Two 20 mm laminate tubes meet in a T at the foot of a drone's leg: a level skid and, above its middle, a strut. Your part joins them. Take the skid's axis as z = 0, with z up the strut and x across the skid.

The strut's end is at z = 17. It has a 3.2 mm hole along x at z = 27. The skid has the same hole along x through its middle. Both tubes vary a little in diameter, must not turn or slide, and must be replaceable.

The leg leans 20°. A landing pushes up with 250 N, and drifting adds 62 N sideways or along the skid. Grit and wet grass are normal. The ground is 15 mm under the skid's axis; stay clear of it. Two per aircraft, 400 a year.

One slit block can grip both tubes with one bolt. I mill it from 6061-T6 and anodise it against wet grass.

Below, a 25 mm ring, 16 mm wide, surrounds the skid and reaches 12.5 mm down, clear of the ground. From z = 7 to 35 a 25 x 24 mm socket holds the strut, 18 mm deep. A 1 mm slit runs from the skid's bore to the top, so the two jaws hinge under the skid. An M3 bolt along x at z = 13.5 passes between the tubes and pulls the jaws together.

Because of that hinge, the jaws close three to four times as far at the strut as at the skid. So the skid's bore is 20.05 mm and the strut's 20.25, and both are gripped. Friction alone could slip in a hard landing, so 3 mm holes at z = 0 and 27 take spring pins through the tubes. A 0.5 mm lead-in helps the strut in.

CAD program (CadQuery, mm):

```python
"""Tee seat. Slit down to the skid's bore: the bolt squeezes skid and strut, and a flush spring pin through each keeps it from turning or sliding."""

import cadquery as cq

CLEAR = {2: 2.2, 2.5: 2.7, 3: 3.2, 4: 4.3}  # ISO 273, close
SLIT = 1
LEAD_IN = 0.5
LEG_D = 20
TEE_RING_BORE, TEE_SOCKET_BORE = LEG_D + 0.05, LEG_D + 0.25  # the jaws hinge under the skid and close three to four times as far at the strut, so both are gripped
TEE_W, TEE_RING_W, TEE_SOCKET_W, TEE_R, TEE_STEP, TEE_TOP = 25, 16, 24, 9, 7, 35
TEE_BOLT_Z, STRUT_START, TEE_PIN_Z = 13.5, 17, 27
PIN_D = 3

ring = (
    cq.Workplane("XZ")
    .moveTo(-TEE_W / 2, TEE_STEP)
    .lineTo(-TEE_W / 2, 0)
    .threePointArc((0, -TEE_W / 2), (TEE_W / 2, 0))
    .lineTo(TEE_W / 2, TEE_STEP)
    .close()
    .extrude(TEE_RING_W / 2, both=True)
)
socket = (
    cq.Workplane("XY", origin=(0, 0, TEE_STEP))
    .rect(TEE_W, TEE_SOCKET_W)
    .extrude(TEE_TOP - TEE_STEP)
    .edges("|Z")
    .fillet(TEE_R)
)
skid = cq.Workplane("XZ").circle(TEE_RING_BORE / 2).extrude(TEE_W, both=True)
bolt = cq.Workplane("YZ").center(0, TEE_BOLT_Z).circle(CLEAR[3] / 2).extrude(TEE_W, both=True)
pins = (
    cq.Workplane("YZ")
    .pushPoints([(0, z) for z in (0, TEE_PIN_Z)])
    .circle(PIN_D / 2)
    .extrude(TEE_W, both=True)
)
slit = cq.Workplane("XY").box(SLIT, TEE_W, TEE_TOP, centered=(True, True, False))

result = (
    ring.union(socket)
    .cut(skid)
    .faces(">Z")
    .workplane(origin=(0, 0, TEE_TOP))
    .hole(TEE_SOCKET_BORE, TEE_TOP - STRUT_START)
    .faces(">Z")
    .edges(cq.selectors.RadiusNthSelector(-1))
    .chamfer(LEAD_IN)
    .cut(bolt)
    .cut(pins)
    .cut(slit)
)
```
